Design the cover through which an operator, standing in front, looks down into a reactor. It closes the front end of a metal block. Datum: the window's axis where it meets the block's top; x is positive to the rear.

- Block: 39.3 mm wide at the top, 43 mm at its widest, 17 mm below the top, and 42 mm high, with sides curved to an 80 mm radius; front face at x −45.5.
- A plate, 24 × 39 × 3 mm, stands on the front face, centred 21 mm below the top.
- Two M2.5 threads in the top at x −2.7, y ±10.5.
- Mirror: a 6 mm rod with a 45° face, centred 3.6 mm above the datum and reaching 10 mm to the rear.
- Room: 10.3 mm above the block; to the rear, a pin begins at x 17.

It carries only handling loads, at up to 50 °C, and is white. 300 a year.

Light leaves the window upward and has to turn toward the operator, so the cover is really a mirror holder with a skirt. A ridge 10.6 mm wide runs along the roof. Inside it, a channel 6.2 mm wide seats the mirror rod, which is glued in, and leads forward to a 5.6 mm eye hole. The ridge's top is 8.9 mm above the block, under the 10.3 mm limit.

I mould it in flame-retardant PC-ABS. Ridge, channel, skirt and screw pockets then come in one shot, where milling would need several set-ups for each of 300 covers. Walls are mostly 2.2 mm, and the roof is cored from below beside the ridge. The end cap's front and rear faces lean 0.7° along the pull. Only the eye hole lies across the pull, so one slide forms it.

The end cap is raised over the front plate, with 0.3 mm of room around it. The two screw heads sink into 5 mm pockets with 1.5 mm floors.

The part in CadQuery (millimetres):

```python
"""Viewer cover. The brief's datum lies at (REACTOR_X, 0, BLOCK_TOP), which is x -88.8, z 21 here; the axes point the same way."""

import math
import cadquery as cq


def polar(radius, angle):
    return radius * math.cos(math.radians(angle)), radius * math.sin(math.radians(angle))


EDGE = 0.3  # room around the front plate, and the eye hole's step
PLATE = 3  # thickness of the front plate
CLEAR = {2.5: 2.9, 3: 3.4}  # clearance holes
WALL, DRAFT = 2.2, 0.7  # of the mouldings
SLOPE = math.tan(math.radians(DRAFT))
HOLE_R = 60
INLET_ANGLE = 153.75
INLET_X = polar(HOLE_R, INLET_ANGLE)[0]
STROKE = 35
REACTOR_X = INLET_X - STROKE
NOSE_END = -45.5
BLOCK_FRONT = REACTOR_X + NOSE_END
BLOCK_BOTTOM, BLOCK_TOP = -21, 21
BARREL_HALF, BARREL_Z, BARREL_R = 21.5, 4, 80
COVER_SCREWS = [(-91.5, -10.5), (-91.5, 10.5)]
FRONT_W = 24
FRONT_H = 39
COVER_T, COVER_END, COVER_REAR, COVER_FLAT, COVER_PROUD = 4.5, 3, -77.5, 13.5, 0.2
RIDGE_R, RIDGE_Z, RIDGE_OUT, COVER_BLEND = 5.3, BLOCK_TOP + 3.6, 2.5, 0.8
MIRROR_D = 6
MIRROR_BACK = 10


def section(points):
    """A closed outline seen from the side, as (x, z)."""
    return cq.Workplane("XZ").polyline(points).close()


def drafted_hole(d, depth):
    """A cored hole that narrows with depth, from the origin downward."""
    return cq.Workplane(obj=cq.Solid.makeCone(d / 2, d / 2 + depth * SLOPE, depth, cq.Vector(0, 0, -depth)))


def barrel(z):
    """Half width of the block at height z; its top is at BLOCK_TOP."""
    return BARREL_HALF - BARREL_R + math.sqrt(BARREL_R**2 - (z - BARREL_Z) ** 2)


def block_section(grow=0.0):
    """The extruded section, as (y, z)."""
    low, middle, high = [(barrel(z) + grow, z) for z in (BLOCK_BOTTOM, BARREL_Z, BLOCK_TOP)]
    return (
        cq.Workplane("YZ")
        .moveTo(*low)
        .threePointArc(middle, high)
        .lineTo(-high[0], high[1])
        .threePointArc((-middle[0], middle[1]), (-low[0], low[1]))
        .close()
    )


COVER_TOP, COVER_EDGE, SIGHT_R = BLOCK_TOP + COVER_T, barrel(BLOCK_TOP) + COVER_PROUD, MIRROR_D / 2 + 0.1
COVER_ROUND = ((COVER_EDGE - COVER_FLAT) ** 2 + COVER_T**2) / (2 * COVER_T)
RIDGE_TOP, PLATE_ROOM = RIDGE_Z + RIDGE_R, PLATE + EDGE


def cap_face(ahead, z):
    """The end cap's faces lean by the draft: (x, z) of one that stands so far ahead of the block."""
    return BLOCK_FRONT - ahead - (BLOCK_TOP - z) * SLOPE, z


def cover_roof(inset=0.0):
    radius, center_z = COVER_ROUND - inset, COVER_TOP - COVER_ROUND
    start = math.degrees(math.asin((BLOCK_TOP - center_z) / radius))
    edge = COVER_FLAT + polar(radius, start)[0]
    dy, dz = polar(radius, (start + 90) / 2)
    return (
        cq.Workplane("YZ")
        .moveTo(edge, BLOCK_TOP)
        .threePointArc((COVER_FLAT + dy, center_z + dz), (COVER_FLAT, COVER_TOP - inset))
        .lineTo(-COVER_FLAT, COVER_TOP - inset)
        .threePointArc((-COVER_FLAT - dy, center_z + dz), (-edge, BLOCK_TOP))
        .close()
    )


def arch(radius, z, foot):
    """A round top on flanks that spread by one and a half times the draft."""
    spread = radius + (z - foot) * SLOPE * 1.5
    lean = math.degrees(math.asin(SLOPE * 1.5))
    (y1, z1), (y2, z2), (y3, z3) = polar(spread, lean / 2), polar(spread, lean), polar(radius, lean)
    return (
        cq.Workplane("YZ")
        .moveTo(spread, foot)
        .threePointArc((y1, foot + z1), (y2, foot + z2))
        .lineTo(y3, z + z3)
        .threePointArc((0, z + radius), (-y3, z + z3))
        .lineTo(-y2, foot + z2)
        .threePointArc((-y1, foot + z1), (-spread, foot))
        .close()
    )


def gable(width, top):
    half = width / 2 + (top - BLOCK_BOTTOM) * SLOPE
    corners = [(-half, BLOCK_BOTTOM), (half, BLOCK_BOTTOM), (width / 2, top), (-width / 2, top)]
    sketch = cq.Sketch().polygon([*corners, corners[0]]).vertices(">Y").fillet(top - FRONT_H / 2 + 1)
    return cq.Workplane("YZ").placeSketch(sketch)


def carved(side_view, end_view):
    """What a view from the side, as (x, z), and a view from the end, as (y, z), have in common."""
    return end_view.extrude(2 * BLOCK_FRONT).intersect(section(side_view).extrude(2 * BARREL_HALF, both=True))


def viewer_skin():
    over, front = RIDGE_TOP + 1, COVER_END + RIDGE_OUT
    side = [cap_face(COVER_END, over), cap_face(COVER_END, BLOCK_BOTTOM), cap_face(0, BLOCK_BOTTOM), cap_face(0, BLOCK_TOP), (COVER_REAR, BLOCK_TOP), (COVER_REAR - 0.2, over)]
    skin = carved(side, cover_roof()).union(carved(side, block_section(COVER_PROUD)))
    skin = skin.faces(">X").edges().filter(lambda e: e.Center().z > BLOCK_TOP + 0.1).chamfer(COVER_BLEND)
    skin = skin.faces("<X").edges().filter(lambda e: e.Center().z > BLOCK_TOP + 0.1).fillet(COVER_BLEND)
    skin = skin.union(
        carved([cap_face(front, over), cap_face(front, BLOCK_BOTTOM), cap_face(1, BLOCK_BOTTOM), cap_face(1, BLOCK_TOP), (COVER_REAR + 1, BLOCK_TOP), (COVER_REAR + 0.8, over)],
               arch(RIDGE_R, RIDGE_Z, BLOCK_TOP))
    )
    left, right = [cq.selectors.NearestToPointSelector(((BLOCK_FRONT + COVER_REAR) / 2, y, COVER_TOP)) for y in (-RIDGE_R, RIDGE_R)]
    skin = skin.edges("|X").edges(left + right).fillet(COVER_BLEND)  # the ridge blends into the roof
    skin = skin.union(
        carved([cap_face(front, over), cap_face(front, BLOCK_BOTTOM), cap_face(1, BLOCK_BOTTOM), cap_face(1, over)],
               gable(FRONT_W + 2 * (EDGE + WALL), FRONT_H / 2 + EDGE + WALL))
    )  # raised over the front plate
    return skin.faces("<X").edges().filter(lambda e: e.Center().z > RIDGE_Z + 1).fillet(COVER_BLEND)


SIGHT_END = cap_face(PLATE_ROOM, RIDGE_Z)[0]
COVER_BORE, COVER_FLOOR = 5, 1.5

# cored from below, beside the ridge
core = (
    cover_roof(WALL)
    .extrude(COVER_REAR - WALL - BLOCK_FRONT)
    .translate((BLOCK_FRONT, 0, 0))
    .cut(cq.Workplane("XY").box(-2 * BLOCK_FRONT, 2 * RIDGE_R, 2 * RIDGE_TOP))
    .cut(cq.Workplane("XY").pushPoints(COVER_SCREWS).circle(COVER_BORE / 2 + 1.5).extrude(RIDGE_TOP))
    .cut(cq.Workplane("XY").pushPoints(COVER_SCREWS).rect(WALL, COVER_BORE + 8).extrude(RIDGE_TOP))
)
cover = viewer_skin().cut(core)  # placed like the block

inner = [cap_face(PLATE_ROOM, RIDGE_TOP), cap_face(PLATE_ROOM, BLOCK_BOTTOM)]
cover = cover.cut(
    carved([*inner, (REACTOR_X, BLOCK_BOTTOM), (REACTOR_X, RIDGE_TOP)], gable(FRONT_W + 2 * EDGE, FRONT_H / 2 + EDGE))
)  # room of the front plate
seat = REACTOR_X + MIRROR_BACK
cover = cover.cut(
    carved([*inner, (seat + 0.1, BLOCK_TOP), (seat, RIDGE_TOP)], arch(SIGHT_R, RIDGE_Z, FRONT_H / 2))
)  # sight channel and mirror seat
cover = cover.cut(
    cq.Workplane("YZ", origin=(SIGHT_END + 0.1, 0, RIDGE_Z)).circle(SIGHT_R - EDGE).extrude(-2 * WALL)
)  # eye hole
for x, y in COVER_SCREWS:
    cover = cover.cut(drafted_hole(COVER_BORE, COVER_T - COVER_FLOOR).translate((x, y, COVER_TOP)))
cover = cover.cut(
    cq.Workplane("XY", origin=(0, 0, COVER_TOP)).pushPoints(COVER_SCREWS).circle(CLEAR[2.5] / 2).extrude(-COVER_T)
)

result = cover
```
